- A drone's sprung foot swings 18° about this part at every landing.
- Fixed side: two plates, 2 mm thick, inner faces 39.4 mm apart, each with a 4.2 mm hole on the pivot's axis. They have to be drawn together firmly without pinching the foot.
- Moving side: two laminate plates, 2.5 mm thick, with 8.0 mm holes. Their middles are 34.5 mm apart.
- A 1 mm nylon washer with an 8.4 mm bore lies outside each moving plate.
- Worst load: a touchdown on one end of the skid, which puts up to 600 N on each moving plate, in opposite directions.
- Grit and damp grass; no lubrication.
- 100 a year.

The fixed plates must be clamped while the foot stays free, so the pivot is a sleeve with a bolt through it. At 39.4 mm long it takes the clamping itself. The moving plates and washers fill 39.0 mm, which leaves 0.4 mm of end play.

The outside is 7.95 mm, 0.05 mm under the holes. The bore of 4.2 mm passes an M4 bolt. Each moving plate presses on the sleeve with 600 N / (8 × 2.5 mm) = 30 MPa, which laminate can bear. With 3.45 mm between the middles of a moving and a fixed plate, the sleeve bends under at most 2.1 N m. That is about 45 MPa.

Stainless 303 resists the damp and machines freely. A cut length is drilled from both ends, because the bore is more than nine diameters deep. Then the outside is ground, since a smooth, round surface wears the dry laminate holes least. Chamfers of 0.3 mm let it enter them.

The part in CadQuery (millimetres):

```python
"""Pivot sleeve."""

import cadquery as cq

CLOSE = {3: 3.2, 4: 4.2}
PILOT_PLAY = 0.05
WIDE_CLAMP_H = 19.7
PIVOT_D = 8

PIVOT_L, PIVOT_R = 2 * WIDE_CLAMP_H, (PIVOT_D - PILOT_PLAY) / 2
PIVOT_OUTSIDE = [(PIVOT_R - 0.3, 0), (PIVOT_R, 0.3), (PIVOT_R, PIVOT_L - 0.3), (PIVOT_R - 0.3, PIVOT_L)]

sleeve = (
    cq.Workplane("XZ")
    .polyline(PIVOT_OUTSIDE + [(CLOSE[4] / 2, PIVOT_L), (CLOSE[4] / 2, 0)])
    .close()
    .revolve(360, (0, 0, 0), (0, 1, 0))
)

result = sleeve
```
